Design the leg of an engine hoist that runs forward under the car and swings upright for storage.

Measure from its M16 hinge bolt. The leg sits between two plates 68.7 mm apart. An 18 mm pin through the plates locks it: at 142 mm from the hinge when level, and at 52 mm when upright. Behind the hinge, a cross tube comes as near as 52 mm, and the leg must swing 90° past it.

A swivel caster, 115 mm high, bolts underneath with its centre at 1,225 mm. Its four M8 bolts are on 88 mm along the leg by 32 mm across. Leg and caster together must pass under 200 mm.

The wheel pushes up with 2.9 kN when a tonne is lifted, and the leg must not yield at 1.5 times that. Oily concrete floors. 6,000 a year.

The caster leaves 85 mm of height, and the plates leave 68.7 mm of width. A 66.7 mm square tube fits both, with 1 mm of play at each side, and brings the top to 182 mm.

The leg bends most at the lock pin: 2.9 kN x 1,083 mm = 3.1 kNm. With a 3.4 mm wall the modulus is 16.5 cm³, so the stress is about 190 MPa and 285 MPa at 1.5 times the load. S355 bears that. The pin holes go through the side walls at mid-height, where bending is least.

The tube runs 30 mm behind the hinge. Its corner then swings on a 45 mm radius and clears the cross tube. In front it ends 55 mm past the caster's centre, and the open end lets the caster nuts be reached inside.

It is sawn, drilled in a jig and coated, with no welding.

The part in FreeCAD (millimetres):

```python
"""Leg."""

import FreeCAD as App
import Part
from FreeCAD import Vector

INCH = 25.4
LOCK_HOLE = 18.5
M16_HOLE = 16.5
M8_HOLE = 9
TUBE_R = 6
BASE = 2.625 * INCH
BASE_WALL = 3.4
CASTER_IN = 55
CASTER_HOLES = (88, 32)
LEG_L = 1280
LEG_TAIL = 30
LOCK = 142
STORE = 52


def square_bar(size, radius, x0, x1):
    """Along x, with rounded long edges."""
    bar = Part.makeBox(x1 - x0, size, size, Vector(x0, -size / 2, -size / 2))
    edges = [e for e in bar.Edges if abs(e.tangentAt(e.FirstParameter).x) > 0.99]
    return bar.makeFillet(radius, edges)


def square_tube(size, wall, x0, x1, holes=()):
    """Along x; holes (x, z, d) run along y."""
    bore = size - 2 * wall
    tube = square_bar(size, TUBE_R, x0, x1)
    inside = square_bar(bore, TUBE_R - wall, x0, x1)
    tube = tube.cut(inside)
    for x, z, d in holes:
        tube = tube.cut(Part.makeCylinder(d / 2, 2 * size, Vector(x, -size, z), Vector(0, 1, 0)))
    return tube


LEG_HOLES = [(0, 0, M16_HOLE), (STORE, 0, LOCK_HOLE), (LOCK, 0, LOCK_HOLE)]
tube = square_tube(BASE, BASE_WALL, -LEG_TAIL, LEG_L, holes=LEG_HOLES)

dx, dy = CASTER_HOLES
caster_holes = [
    Part.makeCylinder(
        M8_HOLE / 2,
        4 * BASE_WALL,
        Vector(LEG_L - CASTER_IN + sx * dx / 2, sy * dy / 2, -BASE / 2 - 2 * BASE_WALL),
    )
    for sx in (-1, 1)
    for sy in (-1, 1)
]

result = tube.cut(caster_holes)
Part.show(result)
```
